- This piece closes the head of a lift arm's column and carries the spindle on which the arm swings.
- Column head: bored 207 mm down to a shoulder, below which the bore is 204 mm. The cap's top face, the datum, lies 28 mm below the column's rim and 20 mm above the shoulder.
- Spindle: a flange 136 mm across and 18 mm thick stands on the datum face, held by eight M12 × 35 screws on a 114 mm circle. A 79.9 mm spigot reaches 8 mm below the datum. An air hose passes down through the middle.
- Load: 4.2 kN m of bending from the spindle, in any direction, plus the arm's weight.
- Water can collect in the recess above.
- 300 a year.

Bending sets the screws' load: 4 × 4.2 / (8 × 0.114) = 18 kN on the outermost. The screws reach 35 − 18 = 17 mm into the cap, nearly one and a half diameters of thread in S355. The 20 mm thickness holds all of that.

The cap is a disc turned from a slice of bar, 206.8 mm across, so it drops into the bore and rests on the shoulder. A 3 mm chamfer round its top edge makes the groove for the weld. The 80 mm centre hole locates the spindle's spigot and lets the hose through.

Welding pulls the disc, and with it the face that sets the spindle upright and the centre hole, which has only 0.1 mm of play on the spigot. So the blank is turned 1 mm thicker at the top, with its groove 1 mm deeper to match, and its centre hole 1 mm under size. Face and hole are turned to the drawn sizes after welding, in one setting and true to the column head, and only then are the eight holes drilled and tapped. An 8 mm hole at 82 mm from the centre, outside the flange, drains the recess into the column.

The part in build123d (millimetres):

```python
"""Column cap. Tapped for the spindle's flange; the small hole drains the recess above it."""

from types import SimpleNamespace as Sizes
from build123d import *

LEAD = 0.5
HEAD_SEAT = 207
CAP_THICK = 20
CAP_D = HEAD_SEAT - 0.2
DRAIN_D = 8
DRAIN_R = 82
SPINDLE_FOOT = 80
FLANGE = Sizes(d=136, thick=18, circle=114, count=8, screw=12, hole=13.5, long=35)  # of the spindle


def half_section(*points):
    """For a revolve about z: (diameter, z), or (diameter, z, chamfer); a negative chamfer is a radius."""
    with BuildSketch(Plane.XZ) as section:
        with BuildLine():
            Polyline(*[(p[0] / 2, p[1]) for p in points], close=True)
        make_face()
        for d, z, size in (p for p in points if len(p) == 3):
            (chamfer if size > 0 else fillet)(section.vertices().sort_by_distance((d / 2, z, 0))[0], abs(size))
    return section.sketch


def cap_blank():
    return half_section((SPINDLE_FOOT, -CAP_THICK, 1), (CAP_D, -CAP_THICK, LEAD), (CAP_D, 0, 3), (SPINDLE_FOOT, 0, 1))


def flange_screws():
    return PolarLocations(FLANGE.circle / 2, FLANGE.count)


with BuildPart() as cap:
    revolve(cap_blank())
    with flange_screws():
        Hole(FLANGE.screw / 2)
    with Locations((0, DRAIN_R)):
        Hole(DRAIN_D / 2)

result = cap.part
```
